Operators read 0 to 1.6 MPa on this face, to the nearest 0.1 MPa, from a pointer that reaches 20 mm from the centre and turns 270 degrees clockwise from the 225 degree position (lower left, counted anticlockwise from the right). Measured from the centre, two M1.6 screws hold it at x ±4.5, y -15, a stop pin with a 1.1 mm shank is staked in at x -9.7, y -10.0, and a 1.6 mm sleeve turns in the middle; the case around it has a 51 mm bore, and a bezel hides all beyond 45.6 mm diameter. With no pressure the pointer rests at 221 degrees and must plainly show zero; indoors, 200,000 a year.

A flat disc does the job: 0.5 mm aluminium, pierced and blanked at 50 mm diameter, which clears the case by 0.5 mm all round. It is painted white and its marks are printed black; figures and the unit still have to be added.

There are 32 divisions of 0.05 MPa, 3.1 mm apart at the scale's 21 mm radius, with broad bars each 0.4 MPa. Only the first is narrower, 1.1 mm, because the zero line stands at 219.5 degrees and not at 225. The marks are coined 0.15 mm deep. They start inside the bezel's opening and run inward past the pointer's tip.

The resting pointer stands 4 degrees off true zero, so a single thin line there would look like an error. A cross bar 3.9 mm long, centred at 219.5 degrees, covers about 12 degrees and takes in the resting position. The 3.4 mm centre hole leaves 0.9 mm round the sleeve, so the dial never touches it.

The part in CadQuery (millimetres):

```python
"""Dial."""

import math

import cadquery as cq

SCREWS = [(-4.5, -15), (4.5, -15)]  # dial screws, from the front
SMALL_SCREW_HOLE = 1.8
RIVET_HOLE = 1.2
DIAL_D, DIAL_T, DIAL_HOLE = 50, 0.5, 3.4
SCALE_R, SCALE_START, SCALE_SWEEP, DIVISIONS, ZERO_MARK = 21, 225, 270, 32, 219.5
TICK_W, TICK_SHORT, TICK_LONG, BAR_W, ZERO_BAR_L, TICK_DEPTH = 0.3, 2.2, 3.3, 0.9, 3.9, 0.15
POINTER_L = 20
POINTER_TAIL = 12
POINTER_TIP_W = 0.5
POINTER_TAIL_W = 2.6
POINTER_ANGLE = 221
STOP_R, STOP_D = 13.9, 1.4


def polar(radius, angle):
    return cq.Vector(radius * math.cos(math.radians(angle)), radius * math.sin(math.radians(angle)), 0)


POINTER_TAPER = (POINTER_TAIL_W - POINTER_TIP_W) / (POINTER_L + POINTER_TAIL)
STOP_AT = polar(STOP_R, POINTER_ANGLE) + polar((STOP_D + POINTER_TIP_W + POINTER_TAPER * (POINTER_L - STOP_R)) / 2, POINTER_ANGLE + 90)


def tick(length, width):
    """An engraved mark that runs inward from the origin: one V-groove, or several side by side."""
    flanks = 2 * round(width / TICK_W)
    grooves = [(width * (k / flanks - 0.5), -TICK_DEPTH if k % 2 else -0.01) for k in range(flanks + 1)]
    return (
        cq.Workplane("YZ")
        .polyline(grooves + [(width / 2, DIAL_T), (-width / 2, DIAL_T)])
        .close()
        .extrude(-length)
    )


def scale_marks():
    """The scale: a tick each 0.05 MPa, a bar each 0.4 MPa, and a cross bar at zero."""
    angles = [ZERO_MARK] + [SCALE_START - k * SCALE_SWEEP / DIVISIONS for k in range(1, DIVISIONS + 1)]
    marks = cq.Workplane()
    for chosen, inset, length, width in [(angles[1::2], 0, TICK_SHORT, TICK_W), (angles[::2], 0, TICK_LONG, TICK_W),
                                         (angles[::8], TICK_SHORT, TICK_SHORT, BAR_W), (angles[:1], TICK_SHORT, BAR_W, ZERO_BAR_L)]:
        mark = tick(length, width).translate((SCALE_R - inset, 0, DIAL_T))
        for angle in chosen:
            marks = marks.union(mark.rotate((0, 0, 0), (0, 0, 1), angle))
    return marks


result = (
    cq.Workplane("XY")
    .circle(DIAL_D / 2)
    .extrude(DIAL_T)
    .faces(">Z")
    .workplane(origin=(0, 0, 0))
    .hole(DIAL_HOLE)
    .pushPoints(SCREWS)
    .hole(SMALL_SCREW_HOLE)
    .pushPoints([(STOP_AT.x, STOP_AT.y)])
    .hole(RIVET_HOLE)
    .cut(scale_marks())
)
```
